This part opens and shuts a passage for deionised water at 5.5 bar and seals the moving parts off from it, for 300,000 strokes of 1.6 mm, with no metal wetted and nothing shed. Heights are from the seat, a flat land of 6.3 to 7.7 diameter in a 16 chamber: a groove of 19.5 to 23 diameter runs from 6.6 up to 10, its inner wall stopping at 9, and at 10 lies a fixed retainer, flat outside about 15 diameter and hollowed by 1.8 towards a 7.4 throat. Through the throat a 5.7 stem bears down at 7.8 with 99 N and pulls up by an M3 stud that reaches down to 3.2; we need 2,000 a year.

Poppet, web and rim are one piece of modified, high-flex PTFE, so there is no joint in the water. All that is wetted is turned in one chucking on solid rod. The dry side follows on a nest that supports the web.

The web is 0.25 thick, because bending strain grows with thickness. It sags 0.55 in wide bends, which gives it slack for the stroke. Peak strain is estimated at 4% in use and 6% when shut under full pressure. That is past yield, so a cycle test must prove the life.

The rim is a tongue of 19.4 to 23.1, 0.1 wider than its groove, and seals on both flanks. The 8.2 poppet covers the whole seat land. It is kept short, since PTFE creeps under the stem. The stud's hole stops 1.6 above the sealing face, so the steel stays dry.

CAD program (FreeCAD, mm):

```python
"""Diaphragm. Poppet, web and tongue in one piece. The tongue seals by its grip in the groove, not by being pressed down."""

import math

import FreeCAD as App
import Part
from FreeCAD import Vector

PLAY = 0.1  # off the diameter of what slips or slides in a bore
GRIP = 0.1  # on the diameter of what is pressed into a bore
LEAD = 0.3  # lead-in chamfers
SEAT_Z = 13
GROOVE_IN, GROOVE_OUT, GROOVE_Z = 19.5, 23, 19.6  # grips the diaphragm's tongue on both flanks
RECESS_Z = 23
WEB_T = 0.25
WEB_R = 0.4
SAG = 0.55
SLEEVE_D, KNEE_R, DIP_D, BROW_D, BEND_R = 5.9, 1.4, 13, 17.4, 4  # the three bends of the web
POPPET_D, POPPET_H, EDGE_R, NECK_D, NECK_Z, SHOULDER_Z = 8.2, 3.5, 0.2, 6.6, 4.5, 7.8
STUD_D = 3
STUD_Z = 3.2
TAP_DRILL, RUN_OUT = 2.5, 0.8  # the tap goes so far past the stud, and the drill past the tap
RIM_TOP, TONGUE_Z = RECESS_Z - SEAT_Z, GROOVE_Z - SEAT_Z
TONGUE_IN, TONGUE_OUT = GROOVE_IN - GRIP, GROOVE_OUT + GRIP
POPPET_TAP = SHOULDER_Z - STUD_Z + RUN_OUT


def half_section(*points):
    """What is revolved about z: points are (diameter, z) or (diameter, z, corner radius)."""
    corners = [Vector(p[0] / 2, 0, p[1]) for p in points]
    bends = []
    for i, (point, corner) in enumerate(zip(points, corners)):
        if len(point) == 3:
            radius = point[2]
            back = (corners[i - 1] - corner).normalize()
            ahead = (corners[(i + 1) % len(corners)] - corner).normalize()
            half_angle = back.getAngle(ahead) / 2
            reach = radius / math.tan(half_angle)
            middle = (back + ahead).normalize() * (radius / math.sin(half_angle) - radius)
            bends.append((corner + back * reach, corner + middle, corner + ahead * reach))
        else:
            bends.append((corner,))
    edges = []
    for bend, following in zip(bends, bends[1:] + bends[:1]):
        if len(bend) == 3:
            edges.append(Part.Arc(*bend).toShape())
        edges.append(Part.LineSegment(bend[-1], following[0]).toShape())
    return Part.Face(Part.Wire(edges))


def poppet_side():
    """From the sealing face to the neck. A soft collet holds the side while the poppet is screwed on."""
    return [(POPPET_D, 0, EDGE_R), (POPPET_D, POPPET_H), (NECK_D, NECK_Z, WEB_R)]


def wet_web():
    """From the neck to the tongue."""
    high, low = RIM_TOP - WEB_T, RIM_TOP - WEB_T - SAG
    return [(NECK_D, low, KNEE_R - (NECK_D - SLEEVE_D) / 2), (DIP_D, low, BEND_R + WEB_T), (BROW_D, high, BEND_R - WEB_T),
            (TONGUE_IN, high, WEB_R)]


def dry_web():
    """From the rim to the shoulder for the stem."""
    return [(TONGUE_OUT, RIM_TOP), (BROW_D, RIM_TOP, BEND_R), (DIP_D, RIM_TOP - SAG, BEND_R),
            (SLEEVE_D, RIM_TOP - SAG, KNEE_R), (SLEEVE_D, SHOULDER_Z, EDGE_R)]


section = half_section((0, 0), *poppet_side(), *wet_web(), (TONGUE_IN, TONGUE_Z), (TONGUE_OUT, TONGUE_Z),
                       *dry_web(), (0, SHOULDER_Z))
diaphragm = section.revolve(Vector(0, 0, 0), Vector(0, 0, 1), 360)
tongue_edges = [e for e in diaphragm.Edges
                if isinstance(e.Curve, Part.Circle) and abs(e.CenterOfMass.z - TONGUE_Z) < PLAY]
diaphragm = diaphragm.makeChamfer(LEAD, tongue_edges)

top, down = Vector(0, 0, SHOULDER_Z), Vector(0, 0, -1)
diaphragm = diaphragm.cut(Part.makeCylinder(TAP_DRILL / 2, POPPET_TAP + RUN_OUT, top, down))
diaphragm = diaphragm.cut(Part.makeCylinder(STUD_D / 2, POPPET_TAP, top, down))

result = diaphragm
Part.show(result)
```
